- Turns the rotor shaft of a toy drone, and passes the propeller's lift to a bearing.
- Datum: underside of the lower bush's flange, measured downward. The flange is 4 mm across, of sintered bronze.
- The shaft is 1.5 mm, knurled at its foot, and ends 5.3 mm below the datum. The wheel must leave 0.3 mm of end play under the bush.
- Pinion: acetal, 9 teeth, module 0.4, 20°, profile shift +0.45, tip diameter 4.6 mm. It lies from 2.8 to 5.8 mm below the datum, on an axis 12 mm away.
- The pod's floor is 6.5 mm down and its wall 11.3 mm from the axis.
- Speed reduction wanted: 5 to 6.
- Loads: 5 mN m at 6,300 rpm, 0.5 N upward. No lubrication.
- Low mass matters. 300,000 a year.

Twelve millimetres at module 0.4 makes 60 teeth in all, so the wheel has 51 and the reduction is 5.67. Its shift is −0.45, opposite to the pinion's, which keeps the centres at 12 mm. The tip diameter comes to 20.8 mm and clears the pod's wall by 0.9 mm.

Tooth force is only 5 / 10.2 = 0.49 N. The rim is 1.8 mm wide and stays within the pinion's length even when lift raises the wheel. Inside the rim the web thins to 0.9 mm, with five oval holes to save mass.

The boss has two jobs. It stands 5.0 mm high from the flat face, which gives the 0.3 mm of play when that face is flush with the shaft's foot, and its end rubs on the bush. Its 1.45 mm bore presses on the knurl.

Acetal suits the dry thrust face on its bronze bush, and one moulding makes face and teeth together. The teeth are the weak spot: the pinion is acetal too, and dry acetal wears faster against itself than against nylon. Before the pair is made, the pinion must change to PA66, in the same size; at 0.49 N its teeth are strong enough.

The model, in CadQuery:

```python
"""Main gear, boss up. z = 0 is its flat face, 5.3 mm below the brief's datum; GEAR_Z and CARRIER_HALF count from a level 7.5 mm above that datum."""

import math
import cadquery as cq

DRAFT = 0.6
MODULE = 0.4
GEAR_TEETH = 51
SHIFT = 0.45
BACKLASH = 0.1
GEAR_W = 1.8
GEAR_WEB = 0.9
GEAR_BOSS = 3.6
GEAR_Z = -12.8
SHAFT_D = 1.5
BUSH_FLANGE_T = 0.5
CARRIER_HALF = 7
END_PLAY = 0.3  # between the boss's end and the bush's flange
PRESS = 0.05


def polar(r, angle):
    """The point at radius r and that angle."""
    return (r * math.cos(math.radians(angle)), r * math.sin(math.radians(angle)))


def pin(d, start, end, draft=DRAFT):
    """A boss or cored hole along z, d across at start and widening by its draft toward end."""
    length = abs(end - start)
    wide = d / 2 + length * math.tan(math.radians(draft))
    return cq.Workplane(
        obj=cq.Solid.makeCone(d / 2, wide, length, cq.Vector(0, 0, start), cq.Vector(0, 0, end - start))
    )


def gear_outline(teeth, shift, addendum):
    """Involute teeth of 20 degrees, the first one on +x."""
    pitch, pressure = MODULE * teeth / 2, math.radians(20)
    base, tip, root = pitch * math.cos(pressure), pitch + MODULE * (addendum + shift), pitch - MODULE * (1.25 - shift)
    thick = MODULE * (math.pi / 2 + 2 * shift * math.tan(pressure)) - BACKLASH / 2
    middle = (base + tip) / 2

    def flank(r, tooth, way):
        roll = math.acos(min(base / r, 1))
        half = thick / (2 * pitch) + math.tan(pressure) - pressure - math.tan(roll) + roll
        return polar(r, 360 * tooth / teeth + way * math.degrees(half))

    outline = cq.Workplane("XY").moveTo(*flank(root, 0, -1))
    for k in range(teeth):
        if k > 0:
            outline = outline.lineTo(*flank(root, k, -1))
        outline = (
            outline.lineTo(*flank(base, k, -1))
            .threePointArc(flank(middle, k, -1), flank(tip, k, -1))
            .lineTo(*flank(tip, k, 1))
            .threePointArc(flank(middle, k, 1), flank(base, k, 1))
            .lineTo(*flank(root, k, 1))
        )
    return outline.close()


boss_l = -CARRIER_HALF - BUSH_FLANGE_T - END_PLAY - GEAR_Z
windows = cq.Workplane("XY").polarArray(5.2, 0, 360, 5).ellipse(2.2, 1.7).extrude(GEAR_W)

result = (
    gear_outline(GEAR_TEETH, -SHIFT, 1)
    .extrude(GEAR_W)
    .cut(pin(MODULE * GEAR_TEETH - 3.6, GEAR_WEB, GEAR_W, 3))
    .union(pin(GEAR_BOSS, boss_l, 0))
    .cut(windows)
    .faces(">Z")
    .workplane(origin=(0, 0, 0))
    .hole(SHAFT_D - PRESS)
    .faces(">Z")
    .edges(cq.selectors.RadiusNthSelector(0))
    .chamfer(0.2)
)
```
